We need a cap for the front of a robot's right shoulder, where the upper arm hangs on its roll drive. Take the roll axis as x = z = 0, front as -y and the body on the +x side: the arm's mounting ear has its front face at y = -37 with M3 threads at x = ±11, z = -48; the drive's 86 mm housing, which does not turn with the arm, ends at y = -26; and the arm's 71 mm round sleeve runs down on the z axis. An 84 mm drum comes from the body and ends 50 mm from the roll axis, pointing at it; seen from the arm it dips 12° below level when the arm hangs and 32° when the arm swings fully inward; as the arm lifts outward, by up to 170°, the drum's end passes over the cap's top. It must not touch. The cap turns with the arm, indoors, and 2,000 are needed a year.

A light cover with no load: moulded ABS, 2 mm thick, drawn forward with 1° of draft.

It is 88 mm wide, to hide the 86 mm housing, and 116 mm high. Its upper flanks lean in to 42.3 mm from the roll axis, so a sliver of the housing, 0.7 mm at most, shows beside them. Its rear edge stands at y = -27, 1 mm ahead of the housing that it turns past, and its front at y = -48, with a 5 mm rounding. Inside, that leaves 9 mm in front of the ear.

The drum decides the inner flank. It reaches 42 mm forward of its own axis, so I notch the flank from z = -17 to -67 and forward to y = -42.7, which clears it by 0.7 mm. The front wall stays whole, so the notch doesn't show from ahead. As the arm lifts, the drum's end passes over the top, 50 mm from the roll axis; the top corners, rounded to 15 mm, reach 49 mm and clear it by 1 mm. At the bottom a 72 mm round cut lets the sleeve out with 0.5 mm all round.

Two bosses reach back to the ear. They are cored from the front to a 2.5 mm floor, so M3 screws sit deep inside and clamp the floor straight on metal.

The model, in CadQuery:

```python
"""Right shoulder cover."""

import math
import cadquery as cq

LENGTH = 56
PILOT = 1
CLEARANCE = {3: 3.4, 4: 4.5, 5: 5.5, 6: 6.6}
MID = LENGTH / 2
ARM_YAW_OUTER = 71
WALL = 2
DRAFT = 1
PIN_DRAFT = 0.6
COVER_OUTLINE = [(30, 43, 15), (44, 2, 40), (44, -57, 14), (36, -73, 5)]  # corners of the shoulder cover, with their radii
COVER_DEPTH, COVER_EDGE, COVER_SCREWS, ARM_EAR_T = 20, 5, [(x, -48) for x in (-11, 11)], 9
SKULL_FLOOR = 2.5


def slope(degrees):
    return math.tan(math.radians(degrees))


def cone(d, z0, z1, spot, draft=PIN_DRAFT):
    """A moulded boss or hole that widens from z0 toward z1."""
    x, z = spot
    height = z1 - z0
    base = cq.Vector(x, -MID - ARM_EAR_T - z0, z)
    solid = cq.Solid.makeCone(d / 2, d / 2 + height * slope(draft), height, base, cq.Vector(0, -1, 0))
    return cq.Workplane(obj=solid)


def cover_outline():
    corners = [*COVER_OUTLINE, *((-x, z, radius) for x, z, radius in COVER_OUTLINE[::-1])]
    wire = cq.Wire.makePolygon([cq.Vector(x, y, 0) for x, y, _ in corners[::-1]], close=True)
    for x, y, radius in corners:
        corner = min(wire.Vertices(), key=lambda v: (v.Center() - cq.Vector(x, y, 0)).Length)
        wire = wire.fillet2D(radius, [corner])
    return wire


def cover_body(wall=0.0):
    """The shoulder cover as a solid, or the room inside it."""
    outline = cover_outline()
    sections = []
    for z in (-PILOT - wall, COVER_DEPTH - wall):
        section = outline.offset2D(-wall - (z + 2 * PILOT) * slope(DRAFT))[0]
        sections.append(section.moved(cq.Plane.named("XZ", (0, -MID - z, 0)).location))
    body = cq.Workplane(obj=cq.Solid.makeLoft(sections, True))
    return body.faces("<Y").edges().fillet(COVER_EDGE - wall)


def cover_cuff():
    """Where the sleeve leaves the cover."""
    return cq.Workplane("XY", origin=(0, 0, -110)).circle((ARM_YAW_OUTER + 1) / 2).extrude(44)


def cover_armpit():
    """A notch in the inner flank, which passes the shoulder drum as the arm swings in."""
    return (
        cq.Workplane("YZ", origin=(33, 0, 0))
        .polyline([(-26, -17), (-42.7, -20), (-42.7, -39), (-37, -56), (-26, -67)])
        .close()
        .extrude(50)
    )


def add_wells(part, spots, clip, floor, hole=CLEARANCE[3]):
    """Bosses that reach in from a shell's wall, each cored from the outside down to the floor that its screw passes."""
    for spot in spots:
        part = part.union(cone(9.6, 0, 90, spot).intersect(clip))
    for spot in spots:
        part = part.cut(cone(6.6, floor, 95, spot))
    holes = (
        cq.Workplane("XZ", origin=(0, -MID - ARM_EAR_T + 1, 0))
        .pushPoints(spots)
        .circle(hole / 2)
        .extrude(floor + 2)
    )
    return part.cut(holes)


def make_right_shoulder_cover():
    part = cover_body().cut(cover_body(WALL))
    part = part.cut(cover_cuff()).cut(cover_armpit())
    return add_wells(part, COVER_SCREWS, cover_body(WALL / 2), SKULL_FLOOR)


result = make_right_shoulder_cover()
```
